Design the top plate of a robot's tool, the one that bolts up against the wrist.

The datum is the middle of the wrist's four M8 threads, on its flat lower face. They sit at x = ±14, y = ±22. A round 6 mm pin stands out 9 mm at (0, 22) and a diamond pin at (0, -26). At (-32, -24.5) a lock nut, 13 across flats, hangs below the face. Fitters must get a thin-walled socket onto it from below with the tool mounted, so keep a passage 19 mm across.

Below your plate hang two upright plates, 12 thick, with their outer faces at x = -62 and 34. Each has two M6 threads in its upper edge, in mid-thickness at y = ±10. Side plates close the body at y = ±33.

The load is 250 N downward at x = -127. We make 60 a year.

The wrist carries this plate on every move, so it is aluminium 6061, milled in two set-ups and anodised. It measures 96 x 66, the plan of the tool's body between its side plates, and is 12 thick.

The M6 screws go in from above. Their heads are 6 high, so the counterbores are 7 deep; the heads stay below the face that meets the wrist, and 5 mm of metal is left under them. The M8 screws come from below, inside the body. The load tips the plate with 250 x 0.127 = 32 N m, little for four M8.

Both pin holes are 6 mm with a lead-in. As the pins are not at equal distances from the middle, the tool can't go on the wrong way round.

The lock nut needs a 19 mm passage. A round hole there would break through the edge by 1 mm and leave two sharp slivers, so I open it into a slot toward the side. That gives the 19 mm in this plate. The side plate beyond the slot stands only 8.5 mm from the nut's axis, and a plain one would stop any socket over 17 mm across. So I ask the designer of the side plate at y = -33 for a groove in its inner face at x = -32, 12 wide and 1.5 deep, down its whole height. Its floor is then 10 mm from the axis, and a 19 mm socket passes with 0.5 mm to spare.

CAD program (build123d, mm):

```python
"""Tool adapter. The middle of the wrist's four M8 threads, on its lower face, lies at (-21, 0, -33) here; z points up."""

from build123d import *

CLEARANCE = {3: 3.4, 4: 4.5, 5: 5.5, 6: 6.6, 8: 9, 12: 13.5}
COUNTERBORE = {4: 8, 5: 10, 6: 11, 8: 15}
LEAD_IN = 0.5
DOWEL = 6
FORK_SIDE = 66
FORK_GAP = 32
STOP_LEVEL = -53
TOOL_FACE = -33
TOOL_X, TOOL_HOLES, TOOL_KEY = -21, (28, 44), 4  # the tool face: four M8, a dowel, and a diamond pin that is offset, so that a tool fits one way only
TOOL_BOX = (-83, 13)
ADAPTER_THICK, ADAPTER_SCREWS, ADAPTER_SINK, STOP_NUT_ROOM = 12, 20, 7, 19
WEB_THICK = 12
UP = Rot(0, 0, 0)
DOWN = Rot(180, 0, 0)


def on(face, *points):
    return [Pos(*point) * face for point in points]


def moved(frame, places):
    return [frame * place for place in places]


def sunk(places, depth):
    return [place * Pos(0, 0, -depth) for place in places]


def grid(dx, dy, nx=2, ny=2):
    return [Pos(dx * (i - (nx - 1) / 2), dy * (j - (ny - 1) / 2)) for i in range(nx) for j in range(ny)]


CHEEK_Y = (FORK_SIDE + FORK_GAP) / 4
TOOL_SCREWS = moved(Pos(TOOL_X, 0, TOOL_FACE) * DOWN, grid(*TOOL_HOLES))
TOOL_DOWELS = on(DOWN, (TOOL_X, TOOL_HOLES[1] / 2, TOOL_FACE), (TOOL_X, -TOOL_HOLES[1] / 2 - TOOL_KEY, TOOL_FACE))
WEBS = [Pos(TOOL_BOX[0], 0) * Rot(0, 0, 180), Pos(TOOL_BOX[1], 0)]  # the outer faces of the two upright plates; x points out of the tool's body
WEB_TOP_HOLES = moved(Pos(-WEB_THICK / 2, 0, TOOL_FACE - ADAPTER_THICK), grid(0, ADAPTER_SCREWS, 1, 2))
ADAPTER_HOLES = [web * hole for web in WEBS for hole in sunk(WEB_TOP_HOLES, -ADAPTER_THICK)]
BELOW, ABOVE = (Align.CENTER, Align.CENTER, Align.MAX), (Align.CENTER, Align.CENTER, Align.MIN)
CUT = Mode.SUBTRACT


def outline(points, radius=0):
    with BuildSketch() as sketch:
        Polygon(*points, align=None)
        if radius:
            fillet(sketch.vertices(), radius)
    return sketch.sketch


def oblong(u0, u1, v0, v1, radius=0):
    return outline([(u0, v0), (u1, v0), (u1, v1), (u0, v1)], radius)


def prism(sketch, axis, start, end, mode=Mode.ADD):
    """Extrudes a sketch along x (drawn in y, z), y (drawn in x, z) or z."""
    plane = {"x": Plane.YZ.offset(start), "y": Plane.XZ.offset(-start), "z": Plane.XY.offset(start)}[axis]
    extrude(plane * sketch, amount=end - start, dir=[float(axis == name) for name in "xyz"], mode=mode)


def disc(diameter, z0, z1, mode=Mode.ADD, places=(UP,)):
    with Locations(*sunk(places, -z0)):
        Cylinder(diameter / 2, z1 - z0, align=ABOVE, mode=mode)


def drilled(places, diameter, depth):
    disc(diameter, -depth, 0, CUT, places)


def coned(places, mouth, diameter):
    with Locations(*places):
        Cone(diameter / 2, mouth / 2, (mouth - diameter) / 2, align=BELOW, mode=CUT)


def bored(places, diameter, depth):
    drilled(places, diameter, depth)
    coned(places, diameter + 2 * LEAD_IN, diameter)


def counterbored(places, size, depth, sink):
    drilled(places, CLEARANCE[size], depth)
    drilled(places, COUNTERBORE[size], sink)


half, under = FORK_SIDE / 2, TOOL_FACE - ADAPTER_THICK
with BuildPart() as adapter:
    prism(oblong(*TOOL_BOX, -half, half, 1), "z", under, TOOL_FACE)
    with BuildSketch(Plane.XY.offset(under)):  # room for a socket on the lock nut
        SlotCenterPoint((STOP_LEVEL, -half), (STOP_LEVEL, -CHEEK_Y), STOP_NUT_ROOM)
    extrude(amount=ADAPTER_THICK, mode=CUT)
    drilled(sunk(TOOL_SCREWS, -ADAPTER_THICK), CLEARANCE[8], ADAPTER_THICK)
    bored([dowel * DOWN for dowel in TOOL_DOWELS], DOWEL, ADAPTER_THICK)
    counterbored(ADAPTER_HOLES, 6, ADAPTER_THICK, ADAPTER_SINK)

result = adapter.part
```
